The rotor of a dry vane pump carries seven carbon vanes, each 3.92 × 38 × 94.9 mm, at 1,430 rpm and 8.7 N m, anticlockwise seen from the front. It runs in an iron cylinder, bore 120 mm and length 95 mm, centred 8 mm below the shaft. Cold gaps: 0.10 mm at the top, 0.07 mm rear, 0.15 mm front.

The motor shaft is 24 mm across and ends 76 mm from the cylinder's rear face. It has a key 8 mm wide whose top lies 15 mm from the axis, and an M8 thread in its end. A shim against the shaft's shoulder sets the rear gap. The retaining washer, 30 × 8 mm, and the screw's 8 mm high head may not stand out at the front. At least half of every vane must stay guided. After years of heat the rotor must still draw off forward; 3,000 a year.

The gaps give the size: 120 − 16 − 0.2 = 103.8 mm across and 94.78 mm long. Cast iron grows like the cylinder and wears well against carbon. I turn it from bar, broach the keyway, then rough and finish the slots, which run straight through.

The slots are 4 mm wide and offset 20 mm from the axis. This makes them 40 mm deep, so about 20 mm of the vane stays in at full reach. Radial slots ending at the same distance from the axis would be only 32 mm deep and, with 2 mm to spare under the vane, hold less than half.

A recess 18 mm deep at the front takes washer and screw head, 16 mm together. Its floor lies 0.85 mm beyond the shaft's end, so the washer clamps the rotor and not the shaft. The recess is threaded M33 × 1.5 for a puller, with a relief at its floor. About 3 mm of iron remains between relief and slots.

The model, in build123d:

```python
"""Rotor. Its rear face is z = 0, 0.07 mm in front of the cylinder's, and z points to the front."""

from build123d import *

SHAFT_D = 24
KEY_W = 8
BORE, CYLINDER_LENGTH, OFFSET = 120, 95, 8
GAP, REAR_GAP, FRONT_GAP = 0.1, 0.07, 0.15  # cold; the rotor is held at its rear and grows toward the end cover
ROTOR_D, ROTOR_LENGTH = BORE - 2 * OFFSET - 2 * GAP, CYLINDER_LENGTH - REAR_GAP - FRONT_GAP
ROTOR_RECESS = 18
BORE_LEAD = 0.5
KEYWAY_TOP = 15.3
PULLER_THREAD = 33
PULLER_RELIEF_D = 33.4
PULLER_RELIEF = 3
VANES, SLOT_W, SLOT_OFFSET, SLOT_FLOOR = 7, 4, 20, 8
UP = (Align.CENTER, Align.CENTER, Align.MIN)

with BuildPart() as rotor:
    with BuildSketch():
        Circle(ROTOR_D / 2)
        Circle(SHAFT_D / 2, mode=Mode.SUBTRACT)
        Rectangle(KEYWAY_TOP, KEY_W, align=(Align.MIN, Align.CENTER), mode=Mode.SUBTRACT)
        with PolarLocations(0, VANES), Locations((SLOT_FLOOR, -SLOT_OFFSET)):  # the slots lean in the direction of rotation, anticlockwise seen from the front
            Rectangle(ROTOR_D / 2, SLOT_W, align=(Align.MIN, Align.CENTER), mode=Mode.SUBTRACT)
    extrude(amount=ROTOR_LENGTH)
    with Locations((0, 0, ROTOR_LENGTH)):
        Hole(PULLER_THREAD / 2, ROTOR_RECESS)  # M33 x 1.5 for a puller
    with Locations((0, 0, ROTOR_LENGTH - ROTOR_RECESS)):
        Cylinder(PULLER_RELIEF_D / 2, PULLER_RELIEF, align=UP, mode=Mode.SUBTRACT)
    Cone(SHAFT_D / 2 + BORE_LEAD, SHAFT_D / 2 - BORE_LEAD, 2 * BORE_LEAD, align=UP, mode=Mode.SUBTRACT)

result = rotor.part
```
